Behind the front panel of a rack-mounted mains switch, a small colour display is held against its window by a rigid plastic plate. We need the piece that goes between display and plate.

- Display back and plate are both flat, 46.6 mm wide and 34.6 mm high. Positions are from their common centre, x to the right as seen from the front.
- The gap between them is 1.4 mm nominal. It varies with the tolerances of the panel, window, display, plate and circuit board.
- Press the display forward with about 10 N, spread over its back, without hard spots on the glass.
- Keep clear of the display's flat lead, which passes through a notch in the plate from x = −23.3 to −18.3 mm, within 5 mm above and below centre.
- The piece is fitted together with the plate, from behind, and must not shift or drop off on the way.
- Indoor air at 0 to 40 °C, about 10 K warmer inside the case.
- Quantity: 4,000 a year.

A gap that varies, behind a glass display, calls for something that gives easily. I chose soft foam, 2 mm thick. In the nominal 1.4 mm gap it is squeezed by 0.6 mm, or 30%, and it still touches both sides until the gap has grown to 2 mm.

The pad is 34 × 28 mm. That spreads 10 N over about 950 mm², or roughly 0.01 MPa, so the foam should be a grade that gives this pressure at 30% squeeze. The force is to be tested on samples.

Its left edge lies at x = −17 mm, which leaves 1.3 mm to the notch for the flat lead. Above and below, 3.3 mm of the display's back stays free, so the pad need not be placed exactly.

The foam is bought as self-adhesive sheet and cut with a steel-rule die. It sticks to the plate, and the two go in as one piece. The outline is a plain rectangle with 1 mm corner radii, which a bent steel rule forms easily.

The model, in OpenSCAD:

```openscad
// Display pad.

$fn = 96;

WINDOW_R = 1;
PAD = [34, 28, 2];
size = [PAD[0], PAD[1]];
thickness = PAD[2];
radius = WINDOW_R;

module rounded_rectangle(size, radius) {
    offset(r = radius)
        square([size[0] - 2 * radius, size[1] - 2 * radius], center = true);
}

linear_extrude(height = thickness)
    rounded_rectangle(size, radius);
```
